Please design the closure for the lower end of an upright coolant rail, with the main hose port in it. The rail is a 304 stainless tube, 38.1 mm square outside with 2 mm corner radii, and with a 32.1 mm square bore.

From the tube's end as datum, the space inside is free for 33 mm; then the first branch opening begins. A mounting panel lies 3 mm from one side of the tube, so keep clear of it.

The port is G3/4 to ISO 1179-1, on the tube's axis. The adapter's stud needs 16 mm of thread, and its ring seals on a flat face 34 mm across. The rail drains through this port, so leave no pocket beside it.

Proof pressure is 20.7 bar, which pushes the cap outward with 2.1 kN. The joint must be helium-tight. The coolant is water-glycol at up to 65 °C. Build quantity is 1,200 a year.

A plate on the tube's end would have no depth for 16 mm of thread. I put the thread in a square spigot, 15 mm long, that slides into the bore. With the flange it gives 17.5 mm of thread below the sealing face. At 31.5 mm square, the spigot centres itself with 0.3 mm of play a side, leaves no pocket but that gap, and keeps 2.5 mm of metal round the thread at the flats.

The flange is 3 mm thick and 38.7 mm square. Its edge stands 0.3 mm over the tube and is fused into the seam, well clear of the panel. The rim's 1.5 mm radius leaves a 35.7 mm flat, enough for the 34 mm spot face, cut 0.5 mm deep.

Milling this from bar would turn two thirds of the block into chips. At this quantity a wax die is worth having, so it is investment cast in 304 with a cored hole. Spot face and thread are cut after welding.

The model, in OpenSCAD:

```openscad
// Port cap. Z = 0 is the tube's end; +Z points out of the tube, which is down once the rail is upright.

$fn = 96;

SIDE = 38.1;
CORNER = 2;
WALL = 3; // the bore's corners are drawn sharp
BORE = SIDE - 2 * WALL;
MAJOR = 26.44; // G3/4, ISO 1179-1: the hose adapter's ring seals on the spot face
SPOT = 34;
SPOT_DEPTH = 0.5;
EDGE = 0.3; // chamfers
FLANGE = 3;
PROUD = 0.3; // the rounded rim stands over the tube and is fused into the seam
RIM_R = 1.5;
CAP_SIDE = SIDE + 2 * PROUD;
CAP_CORNER = CORNER + PROUD;
SPIGOT_SIDE = BORE - 0.6;
SPIGOT_CORNER = 2;
ROOT_R = 0.5;
PORT_SPIGOT = 15;

ARC_STEPS = 24; // per quarter turn of a fillet
eps = 0.01;

// Square block whose four corners are turned from a convex [radius, z] profile.
module block(side, corner, profile) {
    p = side / 2 - corner;
    hull()
        for (x = [-p, p], y = [-p, p])
            translate([x, y, 0])
                rotate_extrude()
                    polygon(profile);
}

module flange() {
    rim = [
        for (i = [0 : ARC_STEPS])
            let (a = 90 * i / ARC_STEPS)
            [CAP_CORNER - RIM_R + RIM_R * cos(a), FLANGE - RIM_R + RIM_R * sin(a)]
    ];
    block(CAP_SIDE, CAP_CORNER, concat([[0, 0], [CAP_CORNER, 0]], rim, [[0, FLANGE]]));
}

module plug() {
    block(SPIGOT_SIDE, SPIGOT_CORNER, [
        [0, -PORT_SPIGOT],
        [SPIGOT_CORNER - EDGE, -PORT_SPIGOT],
        [SPIGOT_CORNER, -PORT_SPIGOT + EDGE],
        [SPIGOT_CORNER, eps],
        [0, eps]
    ]);
}

// Hollow fillet between plug and flange, in flared layers that all run up into the flange.
module root() {
    arc = [
        for (i = [0 : ARC_STEPS])
            let (a = 180 - 90 * i / ARC_STEPS)
            [SPIGOT_CORNER + ROOT_R + ROOT_R * cos(a), -ROOT_R + ROOT_R * sin(a)]
    ];
    for (i = [0 : ARC_STEPS - 1])
        block(SPIGOT_SIDE, SPIGOT_CORNER, [
            [0, arc[i][1]],
            arc[i],
            arc[i + 1],
            [arc[i + 1][0], eps],
            [0, eps]
        ]);
}

difference() {
    union() {
        flange();
        plug();
        root();
    }
    translate([0, 0, -PORT_SPIGOT - eps])
        cylinder(d = MAJOR, h = PORT_SPIGOT + FLANGE + 2 * eps, $fn = 192);
    translate([0, 0, FLANGE - SPOT_DEPTH])
        cylinder(d = SPOT, h = SPOT_DEPTH + eps, $fn = 192);
}
```
